This is the middle of a small steering servo's case, and it must carry heat away from the motor: 9.8 W for 2 s, then about 2 W. Datum is the centre of its lower face, +x toward the output.

- Covers above and below: 39 × 20 mm, 1.2 mm corners, 20.3 mm apart.
- Motor: 17 mm diameter, upright at x −8.95, z 1.3 to 19.3.
- Gear plate: eight-sided, 36.5 × 17.5 mm, corners cut 5.6, resting at z 19.3.
- Circuit board: x −18.15 to 17.25, 17.3 mm wide, corners cut, top face at z 1.3, tracks near its edge.
- Sensor under the plate: x 1.2 to 17.8; its cup is 12.5 mm wide.
- Four 2 mm screws at x ±17.2, y ±7.7, outside the sealed room.
- Cable grommet: opening 5.2 × 4 mm, low in the +x wall.

It sees splashes and is visible. We need 20,000 a year at a hobby-product cost.

Heat rules out plastic, and cost rules out milling from solid, so this is a 6063-T6 extrusion, sawn, milled, drilled and anodised black. One profile gives both the motor cradle and the sensor bay over the full height.

The die leaves the cradle at 16.6 mm and it is bored to 17.1, which gives the motor a 0.05 mm gap for heat-sink paste. The wall is 1.45 mm at the sides and 1.2 mm toward the bay.

The bay is 0.7 mm narrower on each side than the eight-sided room. Milling a recess 1 mm deep at the top and 1.3 mm at the bottom therefore leaves ledges for the gear plate and the board. Inside the board's ledge a further 0.4 mm is cut away, so that aluminium stays off the tracks.

The cut corners leave solid metal for four 2.4 mm screw holes. The grommet's notch is open at the lower face, so the grommet slides in before the cover closes.

CAD program (build123d, mm):

```python
"""Centre section. Its lower face, the brief's datum, lies at z 3.3 here, so heights are 3.3 more than in the brief."""

import math
from collections import namedtuple
from build123d import *

CASE_L = 39
CASE_W = 20
CORNER_R = 1.2
LOWER_SEAM = 3.3
UPPER_SEAM = 23.6
SEAM_BREAK = 0.15
OUTPUT_X = CASE_L / 2 - 10
WALL = 1.2
SCREW_INSET = 2.3
SCREW_X, SCREW_Y = CASE_L / 2 - SCREW_INSET, CASE_W / 2 - SCREW_INSET
ROOM_W = CASE_W - 2 * WALL
ROOM_CUT, ROOM_R = 5.6, 2.3  # the sealed room's corners are cut off, so that the screws pass outside it
Gear = namedtuple("Gear", "module teeth shift backlash angle", defaults=(20,))
SHIFT, BACKLASH, FINE_BACKLASH = 0.35, 0.07, 0.05  # in modules, on each gear
MOTOR_PINION, WHEEL_1 = Gear(0.3, 11, SHIFT, BACKLASH), Gear(0.3, 44, -SHIFT, BACKLASH)
PINION_3, OUTPUT_WHEEL = Gear(0.4, 12, SHIFT, FINE_BACKLASH), Gear(0.4, 39, -SHIFT, FINE_BACKLASH)
CENTRE_X = OUTPUT_X - PINION_3.module * (PINION_3.teeth + OUTPUT_WHEEL.teeth) / 2
MOTOR_X = CENTRE_X - WHEEL_1.module * (MOTOR_PINION.teeth + WHEEL_1.teeth) / 2
DECK_Z = UPPER_SEAM - 1
LEDGE = 0.7
PORT_D = 2.4
MOTOR_L = 18
CRADLE_D, CRADLE_STOCK, BAY_X, DIE_R = 17.1, 0.25, -2.5, 0.4
RIB_RELIEF = 0.4  # inside the board's ledge, the aluminium clears its tracks
BOARD_TOP = DECK_Z - MOTOR_L
GROMMET_W = 5.2
GROMMET_H = 4
ON_BASE = (Align.CENTER, Align.CENTER, Align.MIN)
SCREW_PLACES = [(x, y) for x in (-SCREW_X, SCREW_X) for y in (-SCREW_Y, SCREW_Y)]


def level(z):
    return Plane.XY.offset(z)


def room_plan(inset=WALL):
    """The sealed room's eight-sided outline, as it runs at that distance from the case's outside."""
    with BuildSketch(mode=Mode.PRIVATE) as plan:
        Rectangle(CASE_L - 2 * inset, CASE_W - 2 * inset)
        chamfer(plan.vertices(), ROOM_CUT - (inset - WALL) * (2 - math.sqrt(2)))
        fillet(plan.vertices(), ROOM_R - (inset - WALL))
    return plan.sketch


def round_corners(sketch):
    """Gives every sharp corner of a one-piece sketch the die's radius."""
    edges = sketch.edges()
    ends = [(e @ t, e % t) for e in edges for t in (0, 1)]
    meeting = lambda v: [way for at, way in ends if (at - Vector(v)).length < 1e-4]
    fillet([v for v in sketch.vertices() if meeting(v)[0].cross(meeting(v)[1]).length > 0.1], DIE_R)


def extruded_section():
    """The centre section as it leaves the die: a motor cradle, and a bay for the sensor whose sides are ledges for the deck."""
    with BuildSketch(mode=Mode.PRIVATE) as bay:
        add(room_plan())
        with Locations((BAY_X, 0)):
            Rectangle(CASE_L, ROOM_W - 2 * LEDGE, align=(Align.MIN, Align.CENTER), mode=Mode.INTERSECT)
        with Locations((MOTOR_X, 0)):
            Circle(CRADLE_D / 2 + WALL, mode=Mode.SUBTRACT)
        round_corners(bay)
    with BuildSketch(mode=Mode.PRIVATE) as section:
        RectangleRounded(CASE_L, CASE_W, CORNER_R)
        add(bay.sketch, mode=Mode.SUBTRACT)
        with Locations((MOTOR_X, 0)):
            Circle(CRADLE_D / 2 - CRADLE_STOCK, mode=Mode.SUBTRACT)
    return section.sketch


with BuildPart() as centre:
    with BuildSketch(level(LOWER_SEAM)):
        add(extruded_section())
    extrude(amount=UPPER_SEAM - LOWER_SEAM)
    ends = centre.faces().sort_by(Axis.Z)
    chamfer([*ends[0].outer_wire().edges(), *ends[-1].outer_wire().edges()], SEAM_BREAK)
    # Recesses for the deck and the board, the motor's bore and the screws' holes
    for inset, z, deep in ((WALL, DECK_Z, UPPER_SEAM - DECK_Z), (WALL, LOWER_SEAM, BOARD_TOP - LOWER_SEAM), (WALL + LEDGE, BOARD_TOP, RIB_RELIEF)):
        with BuildSketch(level(z)):
            add(room_plan(inset))
        extrude(amount=deep, mode=Mode.SUBTRACT)
    with Locations((MOTOR_X, 0)):
        Hole(CRADLE_D / 2)
    with Locations(*SCREW_PLACES):
        Hole(PORT_D / 2)
    # Notch for the grommet
    with Locations((CASE_L / 2, 0, LOWER_SEAM)):
        Box(3 * WALL, GROMMET_W, GROMMET_H, align=ON_BASE, mode=Mode.SUBTRACT)

result = centre.part
```
